Inside a wheel drive, a gearmotor's hub must turn an axle whose centre may lie 0.1 mm off its own, without forcing the two into line. Hub and axle head are both 20 mm in diameter and face each other 7 mm apart. Each has two lugs, 4.94 ±0.01 wide and 6 high, between a central hole (8 mm in the hub, 9 in the axle) and its rim; the last 0.8 mm of their height tapers, and the axle's pair stands across the hub's. An 8 mm shaft runs through the middle. Design the piece between them for 2 N m at the peak, 219 rpm, no grease and -20 °C, in a 35 mm bore. Yearly need: 480.

A floating disc with two crossed slots passes on torque and lets each pair of lugs slide. Acetal runs dry on steel, so that is the material; the disc is turned, and both slots are milled right through in one set-up.

It is 32 in diameter, 1.5 clear of the bore all round, and 6 thick, which leaves 0.5 at each face. The 9 mm hole keeps 0.5 away from the shaft.

The slots are 5 wide, and each is gauged to ±0.02. Their 0.06 of play is then 0.03 at the least. It shrinks by about 0.02 at -20 °C, which still leaves 0.01, so they don't seize. They are 25 long with 2 mm corners: the flanks stay straight out to 10.5 from the centre, and the lugs' corners reach 9.7. Beyond the slots, 3.5 mm of material holds the disc together.

At 2 N m each lug presses with about 150 N on 6 x 4.2 mm, or 6 MPa on average, which acetal bears.

The part in build123d (millimetres):

```python
"""Coupling disc. It passes on the torque, and slides dry on both pairs of lugs, so that the axle and the gearbox's shaft each run in their own bearings."""

from build123d import *

UP = (Align.CENTER, Align.CENTER, Align.MIN)
SHAFT_D = 8
LUG_W = 5
DISC_D = 32
DISC_T = 6
DISC_SLOT_L = 25
DISC_SLOT_R = 2
SHAFT_ROOM = SHAFT_D + 1  # in disc and axle, so that neither touches the gearbox's shaft


def disc_slots():
    with BuildSketch() as slots:
        RectangleRounded(DISC_SLOT_L, LUG_W, DISC_SLOT_R)
        RectangleRounded(LUG_W, DISC_SLOT_L, DISC_SLOT_R)
    return slots.sketch


with BuildPart() as disc:
    Cylinder(DISC_D / 2, DISC_T, align=UP)
    Hole(SHAFT_ROOM / 2)
    extrude(disc_slots(), amount=DISC_T, mode=Mode.SUBTRACT)

result = disc.part
```
